Close the drum-side face of a cooking machine's electrics tower against steam and splashes. 500 a year.

Datum: the drum's tilt axis on the tower face; y to the rear, z up, in mm. The tower's outline has corners at (-295, -329), (-295, -62), (-359, -22), (-282, 260), (285, 260) and (285, -329), with radii 52, 30, 24, 52, 52 and 52. The cover follows it.

M4 standoffs, 15 mm long, stand at (-245, -280), (235, -280), (-245, 207), (235, 207) and (-307, 0). A foam strip on the face, 5 mm thick and 6 wide, begins 5 mm inside the outline and must be squeezed by a quarter or more at its outer edge. A foam ring, 110 x 126 mm and 21 thick, surrounds the axis.

During assembly a 108 mm flange passes through along the axis. It then turns with the drum, 18 mm from the tower face; its own screw heads, within a 94 mm circle, turn 12 mm from it. The drum's other screw heads turn 22 mm from the tower face.

This is a shallow dish in 1.5 mm 5052, which forms well and does not rust in steam. It is pressed from a laser-cut blank on a simple tool, then powder coated. The sheet must be soft, temper O: at the hollow corner (-295, -62) the rim stretches from a radius of about 24 mm in the blank to 30, by up to 25%, less what the straight rim on both sides gives. Temper O stretches by about 25% before it tears, the usual H32 by only about 12%.

The dish is 16 mm deep. On the 15 mm standoffs its rim hangs 0.5 mm off the tower, so the screws pull against the standoffs and not the paint. Its face ends 16.5 mm out, more than 5 mm short of the passing screw heads. The flange turns only 1.5 mm beyond the face, but in front of the axis hole, which is wider than the flange and its screws.

The edge is a bevel, 17 mm wide over the 16 mm depth. It stiffens the large flat face, and its inner side presses on the foam. At the strip's outer edge 3.15 mm remains for 5 mm of foam, a squeeze of 1.85 mm. A 5 mm radius joins bevel and face.

The axis hole is 112 mm: 2 mm of room round the flange, while the face still covers the foam ring out to 126 mm and presses it from 21 mm to 15. Five 4.5 mm holes take the screws.

Mains wiring runs behind the cover, and powder coat all over would insulate it from the standoffs and leave it without an earth. So a 12 mm circle round each of the two upper screw holes is masked on the inside and stays bare. There the cover bears on the metal of the standoffs, 8 mm across their corners, which are screwed into the earthed frame. With two such seats, one loose screw doesn't break the earth. The frame's designer is asked to keep the tapped holes of these two standoffs free of paint.

The part in CadQuery (millimetres):

```python
"""Right inner cover.

x points to the front, y up and z toward the drum. The origin lies in the plane of the rim,
0.5 off the tower face, and 5 in front of the tilt axis.
Inside, a 12 mm circle round each of the two upper screw holes stays free of powder coat, to earth the cover.
"""

import math
import cadquery as cq

CLEAR = {3: 3.4, 4: 4.5, 5: 5.5, 6: 6.6, 8: 9, 10: 11}  # clearance holes, ISO 273
EDGE_BREAK = 0.25  # the cut edges of the outer panels, which are too large to tumble, are brushed to this before coating

REAR = 290
CORNER_R = 52
TOWER_Y = REAR
TOWER_TOP = 1430
FLOOR_Z = 841
POD_ROOT, POD_TIP, POD_TOP, POD_RADII = (-TOWER_Y, 1108), (-354, 1148), (-277, TOWER_TOP), (30, 24)
COVER_T = 1.5
COVER_DEPTH = 16
COVER_BEVEL = 17
COVER_R = 5
COVER_SCREWS, POD_SCREW = [(-240, 890), (-240, 1377), (240, 890), (240, 1377)], (-302, 1170)
AXIS_Y = 5
AXIS_Z = 1170
HOUSING_NECK = 110


def on_cover(spots):
    """Tower points in y and z, as seen on the cover."""
    return [(-y, z - AXIS_Z) for y, z in spots]


OUTLINE = on_cover([(-TOWER_Y, FLOOR_Z), POD_ROOT, POD_TIP, POD_TOP, (TOWER_Y, TOWER_TOP), (TOWER_Y, FLOOR_Z)])
RADII = [CORNER_R, *POD_RADII, CORNER_R, CORNER_R, CORNER_R]
BEVEL = math.hypot(COVER_DEPTH, COVER_BEVEL)


def shape(inset, z):
    """Wire at height z: the outline with rounded corners, drawn in by inset."""
    points, path = [cq.Vector(x, y, 0) for x, y in OUTLINE], []
    for k, p in enumerate(points):
        a = (p - points[k - 1]).normalized()
        b = (points[(k + 1) % len(points)] - p).normalized()
        turn = math.atan2(a.cross(b).z, a.dot(b))
        left = cq.Vector(-a.y - b.y, a.x + b.x, 0).normalized()
        p = p + left * (inset / math.cos(turn / 2))
        r = RADII[k] - math.copysign(inset, turn)
        reach = r * math.tan(abs(turn) / 2)
        middle = p + left * math.copysign(r / math.cos(turn / 2) - r, turn)
        path.append((p - a * reach, middle, p + b * reach))

    last = path[-1][2]
    wire = cq.Workplane("XY", origin=(0, 0, z)).moveTo(last.x, last.y)
    for start, middle, end in path:
        wire = wire.lineTo(start.x, start.y).threePointArc((middle.x, middle.y), (end.x, end.y))
    return wire.close().val()


def dish(under=0, start=0):
    """The solid under a cover's face, or under a skin so much deeper; from z = start."""
    slope, shift, top = COVER_BEVEL / COVER_DEPTH, under * BEVEL / COVER_DEPTH, COVER_DEPTH - under
    body = cq.Solid.makeLoft([shape(shift + slope * start, start), shape(shift + slope * top, top)], True)
    return cq.Workplane(obj=body).faces(">Z").edges().fillet(COVER_R - under)


result = (
    dish()
    .faces("<Z").edges().chamfer(EDGE_BREAK)
    .cut(dish(COVER_T, -1))
    .faces(">Z").workplane(origin=(0, 0, COVER_DEPTH))
    .pushPoints(on_cover([*COVER_SCREWS, POD_SCREW])).hole(CLEAR[4])
    .pushPoints([(-AXIS_Y, 0)]).hole(HOUSING_NECK + 2)
)
```
